A short worm shaft ends inside a housing and the motor's coupling is outside. Bridge the two with a piece that can be pushed in through the wall after the worm is in place.

All positions are from the worm's middle, along its axis. The worm shaft's tail is 5 mm in diameter, from 26 to 38 mm, with a flat 2 mm from the axis around 33.5 mm; an M3 x 3 set screw is tightened there from above. The wall's hole is 10.5 mm and ends at 63.5 mm. Next comes a 9 mm hole up to 66 mm, in a block fitted later. The coupling has a 6.35 mm bore and starts at 67 mm; its clamp is 5.6 mm long. The motor's shaft comes to 77.9 mm from the other side. Torque is 0.5 N m at most, at 240 rpm. Indoor use, 200 a year.

The wall's 10.5 mm hole sets the largest diameter. I make the socket end 10 mm, which passes with 0.25 mm all round and leaves 2.5 mm of wall over the 5 mm bore: five turns of M3 thread. The 3 mm screw on the flat then finishes level with the outside, so nothing sticks out as it turns.

The socket is 13 mm long and reamed 12.5 mm deep, so the whole 12 mm tail goes in and the two shafts stay in line. Behind it the shaft drops to 8 mm and runs through the wall, then to a 6.34 mm stub that passes the block's 9 mm hole into the coupling. The stub ends at 74 mm: 7 mm inside the coupling, more than the clamp's 5.6, and 3.9 mm short of the motor's shaft.

Half a newton metre is little for these sizes, so free-cutting steel will do. It is turned from bright bar and tapped across in a jig.

CAD program (FreeCAD, mm):

```python
"""Drive shaft. Z runs toward the motor, from the middle of the worm."""

import math
import FreeCAD as App
import Part
from FreeCAD import Vector

DRILL_POINT = 140
LEAD_IN = 0.5
BREAK = 0.3
SMALL_W = 6
SPAN = 38  # between the worm shaft's two bearings, each SMALL_W wide
STACK = SPAN / 2 + SMALL_W
TAIL_D = 5
TAIL_FROM = STACK + 1
TAIL_L = 12
CENTRE_D = 2.5
DRIVE_SCREW_X = 33.5
SOCKET_D, SOCKET_L, SOCKET_BORE_L, SHAFT_D, SHAFT_END, STUB_L = 10, 13, TAIL_L + 0.5, 8, 74, 10
NEMA_SHAFT = 6.35
STUB_D = NEMA_SHAFT - 0.01
UP = Vector(0, 0, 1)
DOWN = Vector(0, 0, -1)


def point_length(d):
    return d / 2 / math.tan(math.radians(DRILL_POINT / 2))


def reaming_drill(d):
    """The stock drill about 0.2 under a reamer."""
    return round((d - 0.2) * 20) / 20


def bore(d, depth, start, direction):
    return Part.makeCylinder(d / 2, depth, start, direction)


def drill(d, depth, start, direction):
    point = Part.makeCone(d / 2, 0, point_length(d), start + direction * depth, direction)
    return bore(d, depth, start, direction).fuse(point)


def countersink(d, start, direction):
    return Part.makeCone(d / 2, 0, d / 2, start, direction)


def half_section(*points):
    """The (radius, z) outline of a turned piece, to be revolved about Z."""
    corners = [Vector(r, 0, z) for r, z in points]
    return Part.Face(Part.makePolygon(corners + corners[:1]))


socket, body, stub, neck = SOCKET_D / 2, SHAFT_D / 2, STUB_D / 2, TAIL_FROM + SOCKET_L
shaft = half_section(
    (0, TAIL_FROM), (socket - LEAD_IN, TAIL_FROM), (socket, TAIL_FROM + LEAD_IN), (socket, neck), (body, neck + socket - body),
    (body, SHAFT_END - STUB_L - body + stub), (stub, SHAFT_END - STUB_L), (stub, SHAFT_END - BREAK), (stub - BREAK, SHAFT_END), (0, SHAFT_END)
).revolve(Vector(0, 0, 0), UP, 360)

tail = Vector(0, 0, TAIL_FROM)
shaft = shaft.cut(bore(TAIL_D, SOCKET_BORE_L, tail, UP))
shaft = shaft.cut(drill(reaming_drill(TAIL_D), SOCKET_BORE_L + 1, tail, UP))
shaft = shaft.cut(countersink(TAIL_D + BREAK, tail, UP))
shaft = shaft.cut(countersink(CENTRE_D, Vector(0, 0, SHAFT_END), DOWN))
shaft = shaft.cut(bore(3, socket + 1, Vector(0, 0, DRIVE_SCREW_X), Vector(0, 1, 0)))

result = shaft.removeSplitter()
Part.show(result)
```
